The tailplane of this drone has one elevator half on each side, both turned by a common shaft. Design one half that serves left and right. It swings 25° each way, outdoors, and takes up to 5.5 N m from the shaft.

Along the span, measure from the aircraft's centreline. Levers and hinges fill the first 10 mm, and the tip plate's inner face is at 462 mm. The 8 mm steel shaft reaches out to 62 mm. At the tip a 4 mm pin turns in the plate. Both lie on the hinge line. Across the section, measure from that line: the fixed tailplane ends about 10 mm ahead. Its symmetrical profile is 15 mm thick at the hinge and runs out to a 2 mm edge 57 mm behind it. Ten a year.

A slim surface, light behind its hinge and able to hold a glued-in shaft, suits solid wood. Each half is carved from a spruce block and weighs about 0.1 kg, with no ribs or skin to assemble.

The nose is round about the hinge line, with 7.3 mm radius. So the 3 mm gap to the fixed tailplane stays the same at every angle. Behind the hinge the section follows the tailplane's profile to its edge.

The half runs from 17 to 461.6 mm, so it clears the levers and leaves 0.4 mm at the tip plate. An 8 mm bore, 91 mm deep, takes the shaft. A shaft that ends at 62 mm is bonded over only 45 mm, where 5.5 N m gives a shear of 1.2 MPa. That is easy for the glue, but too much for the wood: with the grain along the span, the twist rolls the fibres over one another, and spruce breaks at about 1.5 MPa that way. Bonded over 90 mm, the shear falls to 0.6 MPa. So I ask the shaft's designer to lengthen it by 45 mm at each end, to reach 107 mm. Until it does, no half may be glued on. Around the bore 3.3 mm of wood remains. At the other end a 4 mm bore, 20 mm deep, takes the pin. Top and bottom are alike, so the same piece turns over for the other side.

CAD program (build123d, mm):

```python
"""Elevator. One half; x runs forward from the hinge line, y from the middle of the half toward the aircraft's centreline, which lies at y = 239.3. Its bore at +y takes the torque shaft."""

import math
from build123d import *

TAILPLANE_X = -1462
TAILPLANE_CHORD = 180
TAILPLANE_THICK = 22
TAILPLANE_HALF = 462
ELEVATOR_X = -1585
ELEVATOR_ROOT = 17
DOWN = (Align.CENTER, Align.CENTER, Align.MAX)


def sin(degrees):
    return math.sin(math.radians(degrees))


def cos(degrees):
    return math.cos(math.radians(degrees))


def spread(start, end, step):
    """Even steps from start to end, no longer than step."""
    count = max(math.ceil(abs(end - start) / step), 1)
    return [start + (end - start) * k / count for k in range(count + 1)]


def naca(share):
    """Half thickness of a four-digit NACA section of thickness 1, at that share of its chord."""
    return 5 * (0.2969 * math.sqrt(share) - 0.126 * share - 0.3516 * share**2 + 0.2843 * share**3 - 0.1015 * share**4)


def tail_point(x, upper=True):
    """(x, z) on the tailplane's section, from its chord plane."""
    share = min(max((TAILPLANE_X - x) / TAILPLANE_CHORD, 0), 1)
    return Vector(x, (TAILPLANE_THICK * naca(share) + 0.8 * share) * (1 if upper else -1))


def closed(*curves):
    """The face inside these curves, with straight lines from each to the next."""
    gaps = [Edge.make_line(a @ 1, b @ 0) for a, b in zip(curves, curves[1:] + curves[:1]) if (a @ 1 - b @ 0).length > 1e-6]
    face = Face(Wire([*curves, *gaps]))
    return face if face.normal_at().Z > 0 else -face


def facing(origin, out, x=None):
    """A place whose z points along out."""
    return Location(Plane(origin, x_dir=x, z_dir=out) if x else Plane(origin, z_dir=out))


def holes(places, diameter, depth, above=0.0):
    with Locations(*[place * Pos(0, 0, above) for place in places]):
        Cylinder(diameter / 2, depth + above, align=DOWN, mode=Mode.SUBTRACT)


def across(face, y=0.0):
    """A face drawn in (x, z), stood in the plane at y; its normal points to -y."""
    return Plane.XZ.offset(-y).location * face


ELEVATOR_NOSE = round(tail_point(ELEVATOR_X).Y - 0.3, 1)
ELEVATOR_HALF = (TAILPLANE_HALF - 0.4 - ELEVATOR_ROOT) / 2

hinge, edge = Vector(ELEVATOR_X, 0), TAILPLANE_X - TAILPLANE_CHORD
top, bottom = Vector(cos(97), sin(97)) * ELEVATOR_NOSE, Vector(cos(-97), sin(-97)) * ELEVATOR_NOSE
upper = Edge.make_spline([*(tail_point(x) - hinge for x in spread(edge, ELEVATOR_X - 20, 14)), top])
lower = Edge.make_spline([bottom, *(tail_point(x, False) - hinge for x in spread(ELEVATOR_X - 20, edge, 14))])
with BuildPart() as part:
    extrude(across(closed(upper, Edge.make_three_point_arc(top, (ELEVATOR_NOSE, 0), bottom), lower)), ELEVATOR_HALF, both=True)
    holes([facing((0, ELEVATOR_HALF, 0), (0, 1, 0))], 8, 91)  # a long bond, as the shaft's twist loads the spruce across its grain
    holes([facing((0, -ELEVATOR_HALF, 0), (0, -1, 0))], 4, 20)

result = part.part
```
